The upper half of a motor nacelle on an aircraft's left wing comes off for work on the motor and speed controller. z is height above ground, nose up; y = 0 is the seam, with negative y above the wing.

The fixed half has half widths 8.5, 16.5, 22, 24.2, 24.2, 22.3 and 17.2 mm at z = 160, 184, 212, 240, 262, 285 and 308.5; match it. On each side two of its tabs stand up to y = -9, about 8 mm wide at the top and 19 at the seam. Each has a clearance hole for an M2 screw at y = -4.5, z = 263 and 294. A 2.2 mm tapping screw enters the wing at z = 161.

Inside are a 27.9 mm motor on y = -4 and a speed controller whose leads rise to y = -26.5 near z = 274. The spinner starts at z = 309.5. It is warm in there. The cover will be opened often. 100 a year.

Because it is opened often, the side screws shouldn't cut threads in plastic. Each goes into a 3 mm long M2 insert melted into a lug inside the cover. The lugs reach down behind the fixed half's tabs, so the screws clamp tab against lug and their heads stay outside. The lugs' fronts are ramped for the cover to print upright on its front rim. But toward the seam these ramps lie only 27 to 29° off level, and their last 5 mm hang free in the notches, so each lug needs a little support there.

PETG stands the warmth better than PLA. The wall is 1.1 mm. Its inside lies at about y = -27 where the leads are highest, so they just clear it.

Two notches a side follow the tabs with a gap of 0.25 mm at the top and 0.32 to 0.35 mm at the slanting sides, so the cover drops on from above and locates itself. In the printer the notches' rear edges lie only 21° off level over 9 mm, too flat for PETG to hang free, so these four need a little support. The rear edge is cut to the wing's skin with 0.1 mm of room. The tail screw still cuts its thread in the wing's plastic, so that thread will wear first. It goes through a 2.7 mm hole with its head on a sunk 4.8 mm seat.

The part in build123d (millimetres):

```python
"""Left nacelle cover."""

import math
from bisect import bisect
from functools import cache
from build123d import *

GLUE = 0.1  # room on the wing's skin; this cover is not glued
ROOT, MIDDLE_JOINT, TIP_JOINT, TIP = 72, 237, 383, 503
LEADING = [(ROOT, 262), (84, 256), (106, 251), (165, 249), (MIDDLE_JOINT, 244), (320, 231), (TIP_JOINT, 208), (444, 163), (480, 119), (497, 70), (TIP, 34)]  # station, z
TRAILING = [(ROOT, 33), (110, 33), (170, 29), (208, 24), (258, 26), (325, 21), (TIP_JOINT, 9)]
TIP_TRAILING = [(TIP_JOINT, 9), (412, 16), (446, 18), (490, 14), (499, 15), (TIP, 23)]
THICKNESS = [(ROOT, 20, -1), (110, 19, -1), (MIDDLE_JOINT, 18, 1), (TIP_JOINT, 14.5, 4), (460, 10, 3), (495, 5.5, 1), (TIP, 1.8, 0)]  # station, thickness, droop of the nose
CAMBER, REFLEX, STRAIGHT_FROM = 0.011, 0.009, 0.56  # shares of the chord
EDGE = 0.8  # thickness of every trailing edge
NACELLE_X, MOTOR_Y = 202.5, -4
NACELLE = [(146, 2, -6.5, -5, 5.5), (160, 8.5, -13.5, -7, 9.5), (184, 16.5, -21.5, -8, 13.5), (212, 22, -27.5, -7.5, 17), (240, 24.2, -30, -6, 19), (262, 24.2, -29.5, -4.8, 19.3), (285, 22.3, -26.5, -4.2, 18), (308.5, 17.2, -21.2, MOTOR_Y, 13.2)]
NACELLE_FRONT, NACELLE_WALL, NACELLE_SEAM, NACELLE_TAB = NACELLE[-1][0], 1.1, 0, -9
BLEND, BLEND_FADE = 0.1, 3  # where it meets the wing, the nacelle flares out by this share of its width, over about this height
SIDE_SCREWS_Y, SIDE_SCREWS_Z, TAIL_SCREW_Z, TAIL_SCREW_Y = -4.5, (294, 263), 161, -12.6
LUG_FACE = 2.3
LUG_DEPTH = 5.8
SIDE_INSERT_D = 3


def read(rows, x):
    """The row at x, on curves that pass through the given rows and never overshoot them."""
    k = min(max(bisect([r[0] for r in rows], x) - 1, 0), len(rows) - 2)
    step = lambda i: rows[i + 1][0] - rows[i][0]

    def slope(i, c):
        a = min(max(i - 1, 0), len(rows) - 3)
        p, q = ((rows[j + 1][c] - rows[j][c]) / step(j) for j in (a, a + 1))
        if i == a + 1:
            u, v = 2 * step(i) + step(a), step(i) + 2 * step(a)
            return (u + v) * p * q / (u * q + v * p) if p * q > 0 else 0
        near, far, share = (p, q, step(a)) if i == 0 else (q, p, step(a + 1))
        end = near + (near - far) * share / (step(a) + step(a + 1))
        return end if end * near > 0 else 0

    h, t = step(k), (x - rows[k][0]) / step(k)
    out = [(1 + 2 * t) * (1 - t) ** 2 * rows[k][c] + t * (1 - t) ** 2 * h * slope(k, c) + t * t * (3 - 2 * t) * rows[k + 1][c] + t * t * (t - 1) * h * slope(k + 1, c) for c in range(1, len(rows[0]))]
    return out if len(out) > 1 else out[0]


def steps(a, b, count):
    return [a + (b - a) * k / count for k in range(count + 1)]


def curve(points, closed=False):
    return Edge.make_spline([Vector(p) for p in points], periodic=closed, parameters=list(range(len(points) + closed)))


def lofted(sections):
    with BuildPart() as body:
        loft(sections)
    return body.part


def block(x, y, z):
    """A box between two values on each axis."""
    return Solid.make_box(*(abs(b - a) for a, b in (x, y, z)), Plane((min(x), min(y), min(z))))


def barrel(d, start, end):
    way = Vector(end) - Vector(start)
    return Solid.make_cylinder(d / 2, way.length, Plane(start, z_dir=way))


def largest(part):
    return max(part.solids(), key=lambda s: s.volume)


@cache
def wing_row(u):
    """Nose z, tail z, thickness, droop and share of the camber at a station."""
    return read(LEADING, u), read(TRAILING if u <= TIP_JOINT else TIP_TRAILING, u), *read(THICKNESS, u), 1


def grown(row, gap):
    return row[0] + 1.5 * gap, row[1] - 6 * gap, row[2] + 2 * gap, *row[3:]


def airfoil(row, z):
    """Mean line and half thickness of a section at height z."""
    nose, tail, thick, droop, cambered = row
    chord = nose - tail
    f = min(max((nose - z) / chord, 0), 1)
    fore, aft = max(1 - f / STRAIGHT_FROM, 0), max(f - STRAIGHT_FROM, 0) / (1 - STRAIGHT_FROM)
    mean = droop * fore**2 - cambered * chord * (CAMBER * 6.75 * (1 - fore) * fore**2 + REFLEX * aft**2)
    return mean, 1.5 * thick * math.sqrt(f) * (1 - f) * (1 - 0.45 * f) + EDGE / 2 * f


def skin_point(u, z, side):
    """On the wing's upper (-1) or lower (1) surface."""
    mean, half = airfoil(wing_row(u), z)
    return Vector(u, mean + side * half, z)


def foil_section(row_at, u, wall=0):
    """The airfoil at station u, or the room inside a skin of that wall."""
    row = row_at(u)
    nose, tail, thick = row[:3]
    if not wall:
        spots = [(t, nose - (nose - tail) * t * t) for t in steps(-1, 1, 24)]
        points = [(u, airfoil(row, z)[0] + math.copysign(airfoil(row, z)[1], t), z) for t, z in spots]
        return Face(Wire([curve(points), Edge.make_line(points[-1], points[0])]))
    sweep = (row_at(u + 0.5)[0] - nose) / 0.5
    first, last = (2.4 * wall + 4 / thick) * math.hypot(1, sweep) / (nose - tail), 1 - wall / (0.8 * thick)
    upper, lower = [], []
    for t in steps(math.sqrt(first), math.sqrt(last), 12):
        z = nose - (nose - tail) * t * t
        mean, half = airfoil(row, z)
        half -= wall * math.hypot(1, (airfoil(row, z - 0.1)[1] - half) / 0.1 * math.hypot(1, sweep * (1 - t)))
        upper.append((u, mean - half, z))
        lower.append((u, mean + half, z))
    return Face(Wire([curve(upper), Edge.make_line(upper[-1], lower[-1]), curve(lower[::-1]), Edge.make_line(lower[0], upper[0])]))


def foil_body(row_at, stations, wall=0):
    return lofted([foil_section(row_at, u, wall) for u in stations])


def wing_seat(start, end):
    """The wing with GLUE of room round it, for what sits on its skin."""
    return foil_body(lambda u: grown(wing_row(u), GLUE), steps(start, end, 4))


def gable(x, apex, way, flat, slope=1):
    """A hollow's end that prints without support: all that lies short of a roof which closes toward z = apex, going that way."""
    with BuildPart() as house:
        with BuildSketch(Plane.XZ), Locations((x, apex)):
            corners = [(flat / 2, 0), (flat / 2 + 150 * slope, -150 * way)]
            Polygon(*[*[(-u, z) for u, z in corners], *corners[::-1]][::way], align=None)
        extrude(amount=90, both=True)
    return house.part


@cache
def wing_outline(u):
    nose, tail = wing_row(u)[:2]
    return [tuple(skin_point(u, nose - (nose - tail) * t * t, math.copysign(1, t)))[1:] for t in steps(-0.8, 0.8, 640)]


def flare(hand, y, z):
    """By how much the blend widens a nacelle's flank: by BLEND at the wing's skin, and not at all far from it."""
    u = NACELLE_X + hand * NACELLE[4][1]
    mean, half = airfoil(wing_row(u), z)
    away = min(math.dist((y, z), p) for p in wing_outline(u)) * (-1 if abs(y - mean) < half else 1)
    return 1 + BLEND * (1 - math.tanh(away / BLEND_FADE))


def nacelle_section(z, wall=0):
    (wide, top, mid, low), ahead = read(NACELLE, z), read(NACELLE, z + 0.1)
    wide, top, low = (v + hand * wall * math.hypot(1, (w - v) / 0.1) for v, w, hand in ((wide, ahead[0], -1), (top, ahead[1], 1), (low, ahead[3], -1)))
    points = []
    for t in steps(0.35, 0.35 + 2 * math.pi, 20 if wall else 60)[:-1]:
        y = mid + (low - mid if math.cos(t) > 0 else mid - top) * math.cos(t)
        points.append((NACELLE_X + wide * (1 if wall else flare(math.copysign(1, math.sin(t)), y, z)) * math.sin(t), y, z))
    return Face(Wire([curve(points, closed=True)]))


@cache
def nacelle(wall=0):
    return lofted([nacelle_section(z, wall) for z in (steps(168, NACELLE_FRONT + 1, 28) if wall else steps(NACELLE[0][0], NACELLE_FRONT, 40))])


@cache
def nacelle_room():
    return nacelle(NACELLE_WALL) & gable(NACELLE_X, 169, -1, 4)


def below_seam(gap):
    """The body's side of the seam, with the two tabs a side that stand up into the cover. With a gap, the cover's front corners are eased."""
    seam, tab = NACELLE_SEAM - gap, NACELLE_TAB - gap
    notches = [p for z in SIDE_SCREWS_Z for p in ((seam, z + 11 + gap), (tab, z + 3.5 + gap), (tab, z - 4.5 - gap), (seam, z - 8 - gap))]
    with BuildPart() as side:
        with BuildSketch(Plane.YZ.offset(NACELLE_X)):
            Polygon((40, 130), (40, 320), (seam - 25 * gap, 320), (seam, NACELLE_FRONT - 1.2), *notches, (seam, 130), align=None)
        extrude(amount=35, both=True)
    return side.part


def side_screws():
    """The seat of each side screw, with z pointing out of the nacelle and y along the wing's thickness."""
    seats = []
    for z in SIDE_SCREWS_Z:
        wide, slope = read(NACELLE, z)[0], read(NACELLE, z + 0.5)[0] - read(NACELLE, z - 0.5)[0]
        seats += [Plane((NACELLE_X + hand * (wide + 0.6), SIDE_SCREWS_Y, z), x_dir=(-slope, 0, -hand), z_dir=(hand, 0, -slope)).location for hand in (1, -1)]
    return seats


@cache
def make_right_nacelle_cover():
    with BuildPart() as lug:  # reaches down behind a tab; its front is ramped, to print with little support
        add(block((-3, 3), (-11.5, 3), (1, -LUG_DEPTH)))
        for x, low, depth in ((-3, 3, LUG_DEPTH), (-9, -3, LUG_DEPTH - 6)):
            with BuildSketch(Plane.YZ.offset(x)):
                Polygon((-11.5, -depth), (low, -depth), (low, 1), (-11.5, 1), align=None)
        loft()
    inner = lug.part & block((-10, 4), (-12, 4), (-LUG_FACE, -9))
    lugs, behind_tabs = ([shape for seat in side_screws()[::2] for shape in (seat * part, (seat * part).mirror(Plane.YZ.offset(NACELLE_X)))] for part in (lug.part, inner))
    with BuildPart() as cover:
        add(nacelle())
        add(nacelle_room().cut(*lugs), mode=Mode.SUBTRACT)
        add(below_seam(0.25).cut(*behind_tabs), mode=Mode.SUBTRACT)
        add(wing_seat(170, 235), mode=Mode.SUBTRACT)
        add([seat * barrel(SIDE_INSERT_D, (0, 0, 0), (0, 0, -7)) for seat in side_screws()], mode=Mode.SUBTRACT)
        add(barrel(4.8, (NACELLE_X, -20, TAIL_SCREW_Z), (NACELLE_X, TAIL_SCREW_Y, TAIL_SCREW_Z)), mode=Mode.SUBTRACT)
        add(barrel(2.7, (NACELLE_X, -20, TAIL_SCREW_Z), (NACELLE_X, 0, TAIL_SCREW_Z)), mode=Mode.SUBTRACT)
    return largest(cover.part)


piece = make_right_nacelle_cover()

with BuildPart() as left:
    mirror(piece, about=Plane.YZ)

result = left.part
```
